A tilting, rotating plate drives the pistons of a car air-conditioning compressor, and a pair of shoes in each piston lets its rim slide through. Each shoe swivels by up to 19 degrees in a spherical pocket of 9.02 mm radius, whose centre lies on the rim's middle plane and which starts 6.5 mm from that plane; the rim is 5.58 mm thick over its brass coat, and its flat face ends 49.7 mm from the plate's centre, while the shoe's centre gets as far out as 43.4 mm. A bridge of the piston passes 10 mm from the pocket's centre. The piston pushes with 2 kN, the rim slides at up to 27 m/s in oily refrigerant, and with 14 shoes in a compressor we need 7 million a year.

Sliding at 27 m/s under 2 kN calls for a hard, smooth piece, and 7 million a year for one that can be headed from wire. So it is 100Cr6, cold-headed, hardened, then ground on dome and sole.

The dome has a 9 mm radius, 0.02 less than its pocket. The sole lies 2.8 mm from the dome's centre, 0.01 mm off the rim. Shoes are sorted by height, which sets the play of each pair without finer grinding.

The flat sole is 12.6 mm across. At full tilt it reaches 43.4 + 6.3 = 49.7 mm, just within the rim's flat. Its pressure is 2,000 / cos 19° / 125 mm² = 17 MPa. Around it the underside rises by 0.3 mm to the full 15 mm, which draws oil in.

The 15 mm body stays clear of the bridge. A small flat on top of the dome leaves a pocket for oil.

The model, in CadQuery:

```python
"""Shoe. The sole's rim is relieved, to draw oil in; the flat on top holds oil."""

import cadquery as cq

SHOE_R, SHOE_D, SOLE_D, SOLE_RELIEF, SHOE_TOP, SHOE_PLAY = 9, 15, 12.6, 0.3, 8.7, 0.02  # the sole stays on the plate at full tilt
SWASH_T = 5.5
RIM_COAT = 0.04
SOLE_Z = SWASH_T / 2 + RIM_COAT + SHOE_PLAY / 2  # room for the rim's coat; shoes are picked by height to set the play


def turned(*points):
    """A solid of revolution about z through (r, z)."""
    return cq.Workplane("XZ").polyline(points).close().revolve(360, (0, 0, 0), (0, 1, 0))


shoe = cq.Workplane("XY").sphere(SHOE_R).intersect(
    turned((0, SOLE_Z), (SOLE_D / 2, SOLE_Z), (SHOE_D / 2, SOLE_Z + SOLE_RELIEF), (SHOE_D / 2, SHOE_TOP), (0, SHOE_TOP))
)

result = shoe
```
